- Job: give steel rollers a durable track in the flank of a curved aluminium arc.
- Datum: the arc's centre; angles along the arc.
- Groove in the arc: 42.2 mm wide, 25 mm deep, mid radius 745 mm.
- Radial rollers, 35 mm in diameter, reach 17 mm into the groove. Eccentric studs set them 0.48 mm inward or outward, in pairs that press on opposite sides.
- Guide wheels roll 22 mm below the arc's flank.
- Contacts travel from -60° to 74°, plus 1.3° up to the end buffers. Buffers occupy the groove below -62.4° and above 76.4°.
- Worst load: about 4 kN on one radial roller, with the arc lying flat.
- 300 a year, two per machine.

A 4 kN roller on about 16 mm of contact presses steel with 0.418 x √(4,000 x 210,000 / (16.4 x 17.5)) = 715 MPa. Soft aluminium would dent, hardened 42CrMo4 does not.

The part is a channel, 42 mm wide and 25 mm deep, with 3 mm walls. It fills the groove with 0.2 mm left for adhesive, and the aluminium backs its walls. Inside it is 36 mm wide, so 35 mm rollers set 0.48 mm either way just meet opposite walls. The 3 mm floor puts the guide wheels' track 22 mm below the flank.

It spans 138.6°, from -62.3° to 76.3°. That leaves 2.3° beyond the working contacts at each end, and stops short of the buffers.

Soft channel is rolled to the radius first and induction hardened along its length afterwards, since a hard section would not take the bend.

CAD program (CadQuery, mm):

```python
"""Raceway. A hardened channel, about the track's middle angle; its floor lies on y = 0."""

import cadquery as cq

TRACK_R, TRACK_WIDTH, TRACK_DEPTH, TRACK_WALL, TRACK_ANGLES = 745, 42, 25, 3, (-62.3, 76.3)

half = (TRACK_ANGLES[1] - TRACK_ANGLES[0]) / 2
inner, outer = TRACK_R - TRACK_WIDTH / 2, TRACK_R + TRACK_WIDTH / 2

raceway = (
    cq.Workplane("XY")
    .polyline([
        (inner, 0),
        (outer, 0),
        (outer, TRACK_DEPTH),
        (outer - TRACK_WALL, TRACK_DEPTH),
        (outer - TRACK_WALL, TRACK_WALL),
        (inner + TRACK_WALL, TRACK_WALL),
        (inner + TRACK_WALL, TRACK_DEPTH),
        (inner, TRACK_DEPTH),
    ])
    .close()
    .revolve(2 * half, (0, 0, 0), (0, 1, 0))
    .rotate((0, 0, 0), (0, 1, 0), -half)
)

result = raceway
```
